A spraying drone's arm folds by hand about this pin, which joins the arm to a fork on the frame. The fork's two cheeks measure 62 mm over their outer faces with a 44 mm gap between them, and have 10 mm reamed bores whose mouths are chamfered to 11.4 mm; between the cheeks the arm turns on two 10 mm plain bushes, centred 32 mm apart about the middle of the gap. At full thrust the pin takes 110 N m of the arm's bending as opposite pushes from the two bushes, in dust and spray, and field staff must be able to draw it with a hand key; we need 4,000 a year.

The bending decides the material. The cheeks' centres are 53 mm apart, so each reacts with 110 / 0.053 = 2.1 kN. That acts 10.6 mm from the nearer bush's centre and bends the pin with 22 N m. I use 420 stainless bar, quenched and tempered to 600 MPa yield, turned, broached and passivated.

The shank is 9.95 mm, to slide in the reamed bores and the bushes. A 15 x 2 mm head covers the upper bore's chamfer. The lower end is tapped M6 for 13 mm, so that an M6 x 12 screw, set in thread locker against vibration, and a 17 x 3 mm washer, which spans the lower bore's chamfer, hold the pin. That hole weakens the lower bush's section to about 90 mm³, which puts the stress near 245 MPa, still well under yield.

The shank is 61.8 mm long, 0.2 mm less than the fork. The washer therefore seats on the fork and not on the pin's end. A 0.5 mm chamfer leads the pin through the bushes.

The head has a hexagon socket 4 mm across and 3 mm deep, so that a second key, of the same size as the screw's, holds the pin while the first turns the screw. With a round, smooth head there would be nothing to hold: once the screw's pull is gone, the thread locker can turn the pin along with the screw. A 4.1 mm hole, drilled 4.5 mm deep before the socket is broached, takes the chips. Both end within the upper cheek, where the pin hardly bends.

The part in build123d (millimetres):

```python
"""Hinge pin. z points up; z = 0 is the underside of its head, on the fork's upper face, 31 mm above the middle of the gap."""

from collections import namedtuple
from build123d import *

FORK_H = 62
HINGE_D, HINGE_HEAD, PIN_PLAY = 10, (15, 2), 0.05
HINGE_KEY, KEY_DRILL = (4, 3), (4.1, 4.5)  # the head's hexagon socket: width across flats and depth; the hole drilled before it is broached
COCK_THREAD, COCK_PITCH = 13.16, 1.337  # G1/4
PITCH = {3: 0.5, 4: 0.7, 5: 0.8, 6: 1, 8: 1.25, COCK_THREAD: COCK_PITCH}
Z = Vector(0, 0, 1)
Hole = namedtuple("Hole", "at along d depth thread sink fit flat", defaults=(0, 0, False, False))


def facing(at, way):
    """The place at a point whose z axis points that way."""
    return Plane(origin=at, z_dir=way).location


def shape(points, radius=0, plane=Plane.XY):
    """A sketch through these corners, rounded by the radius."""
    area = sum(a[0] * b[1] - a[1] * b[0] for a, b in zip(points, [*points[1:], points[0]]))
    with BuildSketch(plane) as sketch:
        Polygon(*(points if area > 0 else points[::-1]), align=None)
        if radius:
            fillet(sketch.vertices(), radius)
    return sketch.sketch


def spin(points, mode=Mode.ADD, at=Location()):
    """Feature: the profile of (radius, height) points, turned about z."""
    add(at * Solid.revolve(shape(points, plane=Plane.XZ).face(), 360, Axis.Z), mode=mode)


def drill(holes):
    """Feature: drilled, tapped and countersunk holes."""
    tools = []
    for hole in holes:
        r, core = hole.d / 2, (hole.d - PITCH[hole.d]) / 2 if hole.thread else hole.d / 2
        mouth = [(hole.sink / 2 + 1, -1), (r, hole.sink / 2 - r)] if hole.sink else [(r, -1 if hole.thread else 0)]
        step = [(r, hole.thread), (core, hole.thread)] if 0 < hole.thread < hole.depth else []
        profile = [(0, mouth[0][1]), *mouth, *step, (core if step else r, hole.depth), (0, hole.depth)]
        tools.append(facing(hole.at, hole.along) * Solid.revolve(shape(profile, plane=Plane.XZ).face(), 360, Axis.Z))
    add(tools, mode=Mode.SUBTRACT)


HINGE_HOLE = Hole((0, 0, -FORK_H + 0.2), Z, 6, 16, 13)

r, head, tip = (HINGE_D - PIN_PLAY) / 2, HINGE_HEAD[0] / 2, HINGE_HOLE.at[2]
with BuildPart() as pin:
    spin([(0, tip), (r - 0.5, tip), (r, tip + 0.5), (r, 0), (head, 0), (head, HINGE_HEAD[1]), (0, HINGE_HEAD[1])])
    drill([HINGE_HOLE, Hole((0, 0, HINGE_HEAD[1]), -Z, *KEY_DRILL)])
    with BuildSketch(Plane.XY.offset(HINGE_HEAD[1])):  # a second key holds the pin here
        RegularPolygon(HINGE_KEY[0] / 2, 6, major_radius=False)
    extrude(amount=-HINGE_KEY[1], mode=Mode.SUBTRACT)

result = pin.part
```
